The right flank of a robot's battery bay needs a removable cover, which also carries the crate rack. Datum: the ground under the side rail's front end; y runs back, z up.

- Rail: outer face upright, z 163 to 183, M4 threads at z 173, y 240, 400 and 660.
- Lid: lies at z 380. Lid and rack need M5 threads 10.5 mm inside the rail's outer face, at y 225, 275 and 520.
- Rear hatch: its underside slopes down at 50 degrees from y 546, z 376. A console carries that slope on from z 257 to y 708, z 183; its cheek stands in the cover's plane and stays on the frame.
- Gearmotor: 80 mm square, centred at y 520, z 230; it sticks out through the cover and stays when the cover comes off upward.
- Battery: lifts out upward, its side 22 mm inside the rail's outer face.
- Its terminal, at y 445, z 300, must be reachable from outside. A small hatch closes the way in, on two M4 threads at z 340, y 234 and 488.
- Load: 70 N from the rack, centred at y 560, behind the rear screw. 40 a year.

One sheet does it: 2 mm steel, laser cut and folded once. The top edge turns inward as a flange that carries lid and rack. It reaches 18 mm in from the rail's outer face, so the battery still passes with 4 mm to spare.

The rack's 70 N acts 40 mm behind its rear screw, which therefore bears 70 x 285 / 245 = 81 N, while the front one is pulled up with 11 N. The screws stand 11.5 mm from the middle of the upright sheet. Even if only 30 mm of flange worked at the rear one, 932 N mm / 20 mm³ would be 47 MPa, a fifth of mild steel's yield point. Two millimetres are too thin for threads, so flange and side have holes for pressed-in clinch nuts.

The opening for the gearmotor is 84 mm wide and has no lower edge. That lets the cover lift off over the motor; a closed window would trap it. The console's cheek stands over the rear edge, so the cover is first drawn 3 mm outward, then lifted. A window of 80 x 35 mm above the terminal lets a tool in.

The rear edge follows the hatch's slope, so the hatch lies on it. Powder coating finishes the sheet, with the cut edges broken first.

The model, in build123d:

```python
"""Right cover."""

import math
from functools import cache
from build123d import *

SIDES = (-1, 1)  # left, right
UP = (0, 0, 1)
BACK = (0, 1, 0)
UNDER = (Align.CENTER, Align.CENTER, Align.MAX)
SHEET_T = 2
BEND_R = SHEET_T
CLEAR = {2: 2.4, 2.5: 2.9, 3: 3.4, 4: 4.5, 5: 5.5, 6: 6.6, 8: 9}  # ISO 273
CLINCH = {3: (4.2, 6.3, 1.5), 4: (5.4, 7.9, 2), 5: (6.4, 8.7, 2), 6: (8.7, 11, 4)}  # hole, body, high
SPROCKET = (520, 230)
MOTOR_W = 80
TUBE = 20
RAIL_X = 90
RAIL_Z = 173
RAIL_TOP, RAIL_LOW = RAIL_Z + TUBE / 2, RAIL_Z - TUBE / 2
FRAME_HALF = RAIL_X + TUBE / 2
SLOPE = 50  # of the rear hatch and of the lid's end over it, degrees
COVER_BOLT_YS = (240, 400, 660)
COVER_FRONT = 201
COVER_TOP = 380
COVER_FLANGE = 20  # the battery lifts out past it
MOTOR_NOTCH = MOTOR_W + 4  # open below, so that a cover lifts off over its gearmotor
COVER_FLANGE_YS = (205, 541)
LID_KNEE = 546
LID = COVER_TOP + SHEET_T
LID_HALF = FRAME_HALF + SHEET_T
LID_BOLT_Y = 225
SIDE_WINDOW = (80, 35)  # to the battery's terminal
SIDE_WINDOW_AT = (438, 331)
SIDE_HATCH_BOLTS = [(y, 340) for y in (234, 488)]
PANEL_HOLE = 22.3  # IEC 60947-5-1
STOP_AT = (520, 338)
RACK = 25
RACK_X = LID_HALF - RACK / 2
RACK_BOLT_YS = (275, 520)


def slope_y(z, below):
    """Where a plane so far below the middle of the lid's slope has that height."""
    return LID_KNEE + (LID - SHEET_T / 2 - z) / math.tan(math.radians(SLOPE)) - below / math.sin(math.radians(SLOPE))


def bore(diameter, depth):
    """A hole from each current place down its z."""
    Cylinder(diameter / 2, depth, align=UNDER, mode=Mode.SUBTRACT)


def holes(diameter, points):
    with Locations(*points):
        Circle(diameter / 2, mode=Mode.SUBTRACT)


def outline(corners, radius=0, plane=Plane.XY):
    with BuildSketch(plane) as sketch:
        with BuildLine():
            Polyline(*corners, close=True)
        make_face()
        if radius:
            fillet(sketch.vertices(), radius)
    return sketch.sketch


def bent_section(plane, middle, thickness=SHEET_T):
    """The section of a sheet along its middle line, with an inside radius of one thickness at each corner."""
    points = [Vector(p) for p in middle]
    ways = [(b - a).normalized() for a, b in zip(points, points[1:])]
    with BuildSketch(plane) as sketch:
        with BuildLine():
            for s in SIDES:
                shifts = [Vector(UP).cross(ahead) * s * thickness / 2 for ahead in ways]
                last = points[0] + shifts[0]
                for corner, before, after, old, new in zip(points[1:], ways, ways[1:], shifts, shifts[1:]):
                    turn, tangent = math.copysign(1, before.cross(after).Z), 1.5 * thickness * math.tan(math.radians(before.get_angle(after) / 2))
                    start, end = corner - before * tangent + old, corner + after * tangent + new
                    Line(last, start)
                    RadiusArc(start, end, thickness * (s / 2 - 1.5 * turn))
                    last = end
                Line(last, points[-1] + shifts[-1])
            for end, shift in ((points[0], shifts[0]), (points[-1], shifts[-1])):
                Line(end - shift, end + shift)
        make_face()
    return sketch.sketch


def side_cover(side):
    """Its inner face is x = 0; the top flange turns in under the lid."""
    edge, x = COVER_TOP - SHEET_T - BEND_R, side * SHEET_T / 2
    knee, foot = (slope_y(z, 1.5 * SHEET_T) for z in (edge, RAIL_TOP))  # the hatch lies on this edge
    with BuildPart() as cover:
        with BuildSketch(Plane.YZ.offset(x)):
            add(outline([(COVER_FRONT, RAIL_LOW), (foot, RAIL_LOW), (foot, RAIL_TOP), (knee, edge), (COVER_FRONT, edge)]))
            holes(CLEAR[4], [(y, RAIL_Z) for y in COVER_BOLT_YS])
            with Locations((SPROCKET[0], SPROCKET[1] + MOTOR_NOTCH / 2)):
                RectangleRounded(MOTOR_NOTCH, 2 * MOTOR_NOTCH, 6, align=(Align.CENTER, Align.MAX), mode=Mode.SUBTRACT)
            with Locations(SIDE_WINDOW_AT):
                RectangleRounded(*SIDE_WINDOW, 6, mode=Mode.SUBTRACT)
            holes(CLINCH[4][0], SIDE_HATCH_BOLTS)
            if side < 0:
                holes(PANEL_HOLE, [STOP_AT])
        extrude(amount=SHEET_T / 2, both=True)
        flange = [(x, edge - 1), (x, COVER_TOP - SHEET_T / 2), (side * (SHEET_T - COVER_FLANGE), COVER_TOP - SHEET_T / 2)]
        extrude(bent_section(Plane.XZ.offset(-COVER_FLANGE_YS[0]), flange), amount=COVER_FLANGE_YS[1] - COVER_FLANGE_YS[0], dir=BACK)
        with Locations(*[(side * (RACK_X - FRAME_HALF), y, COVER_TOP) for y in (LID_BOLT_Y, *RACK_BOLT_YS)]):
            bore(CLINCH[5][0], SHEET_T)
    return cover.part


@cache
def make_right_cover():
    return side_cover(1)


result = make_right_cover()
```
